The battery of an underwater vehicle lies in a dry tube of its own, and crews want to see at a glance whether water has got in. Datum: front end and axis; sizes in mm.
- Length 228 between two flange collars. Each flange enters 28 at 76.9 diameter, stepped to 78.6 over the outermost 12.5. Two O-rings of 3 cord lie 17.5 and 23.5 in, on groove floors of 72.3.
- Two screws with 4 shoulders lock each flange, one on either side, 9 in. They seat on the flange and must not load the tube.
- The pack, 74 across, has sponge pads that reach 76.4, and is drawn out by hand.
- The tube rests on a plate 45 below its axis. Two lined yokes, 10 wide, at 38 and 114, close on 86 diameter and keep it from sliding.
- 10 bar of sea water outside.

To show a leak the tube has to be clear, so it is cast acrylic, faced, bored and grooved on the lathe.

The outside is 90 mm, as the plate asks. A 76 mm bore squeezes each pad by 0.2 mm, enough to centre the pack and still let it go. The wall is 7 mm. Two turned grooves, 86 mm across and 10.6 wide, give the yokes a true diameter and shoulders at both sides. There the wall is 5 mm, and 1 MPa outside gives about 9 MPa at the bore, low for acrylic.

Acrylic cracks from holes near an edge, so the 4.5 mm lock holes stand two diameters in and clear the 4 mm shoulders. The mouth is 78.8 mm wide for 12.5 mm, so a fitted ring, 78.3 across, passes them untouched before a 20° lead-in brings it to the 77 mm sealing bore.

The model, in FreeCAD:

```python
"""Battery tube."""

import math

import FreeCAD as App
import Part
from FreeCAD import Vector

PLATE = 10
SEAL_3 = (3, 2.35, 4.15)
SPIGOT = 22
SIDE_LOCKS = (0, 180)
MOUTH_L, MOUTH_CLEAR, LEAD_IN = 6.5, 0.5, 20  # a tube's mouth is wider than the fitted rings until past its lock holes
POD_D, POD_BORE, POD_SEAT, POD_Y = 90, 76, 77, (-48, 180)
POD_L = POD_Y[1] - POD_Y[0]
POD_LOCK_AT = 9
POD_LOCK_HOLE = 4.5
POD_LONGER = 6
YOKE_Y = (-10, 66)
YOKE_SEAT = (86, PLATE + 0.6)  # turned in the tube: the yokes grip a true diameter, between shoulders


def groove(inner, outer, at, width):
    """A ring-shaped cut about the z axis."""
    base = Vector(0, 0, at - width / 2)
    return Part.makeCylinder(outer / 2, width, base).cut(Part.makeCylinder(inner / 2, width, base))


def lock_holes(d, z, hole, angles=SIDE_LOCKS):
    ways = [Vector(round(math.cos(math.radians(a)), 6), round(math.sin(math.radians(a)), 6), 0) for a in angles]
    return [Part.makeCylinder(hole / 2, d / 4, way * (d / 2) + Vector(0, 0, z), way * -1) for way in ways]


def mouth(seat, seal):
    """The bore that a fitted ring passes untouched."""
    return seat + 2 * (seal[0] - seal[1]) + MOUTH_CLEAR


def lead_in(seat, seal):
    return (mouth(seat, seal) - seat) / 2 / math.tan(math.radians(LEAD_IN))


def tube(d, inner, seat, length, lock_at, lock_hole, seal=SEAL_3, locks=SIDE_LOCKS, longer=0):
    """A pressure tube. At each end: a wide mouth with two lock screw holes, then a lead-in, then the unbroken sealing bore."""
    mouth_r = mouth(seat, seal) / 2
    # one end's half section as (radius, depth), from the bore out to the rim
    end = [
        (inner / 2, SPIGOT + longer + 1),
        (seat / 2, SPIGOT + longer + 1),
        (seat / 2, MOUTH_L + longer + lead_in(seat, seal)),
        (mouth_r, MOUTH_L + longer),
        (mouth_r, 0.3),
        (mouth_r + 0.3, 0),
        (d / 2 - 0.3, 0),
        (d / 2, 0.3),
    ]
    points = [Vector(r, 0, z) for r, z in end]
    points += [Vector(r, 0, length - z) for r, z in reversed(end)]
    profile = Part.Face(Part.makePolygon(points + [points[0]]))
    pipe = profile.revolve(Vector(0, 0, 0), Vector(0, 0, 1), 360)
    for z in (lock_at, length - lock_at):
        for hole in lock_holes(d, z, lock_hole, locks):
            pipe = pipe.cut(hole)
    return pipe


pipe = tube(POD_D, POD_BORE, POD_SEAT, POD_L, lock_at=POD_LOCK_AT, lock_hole=POD_LOCK_HOLE, longer=POD_LONGER)
for y in YOKE_Y:
    pipe = pipe.cut(groove(YOKE_SEAT[0], POD_D + 1, y - POD_Y[0], YOKE_SEAT[1]))

result = pipe
Part.show(result)
```
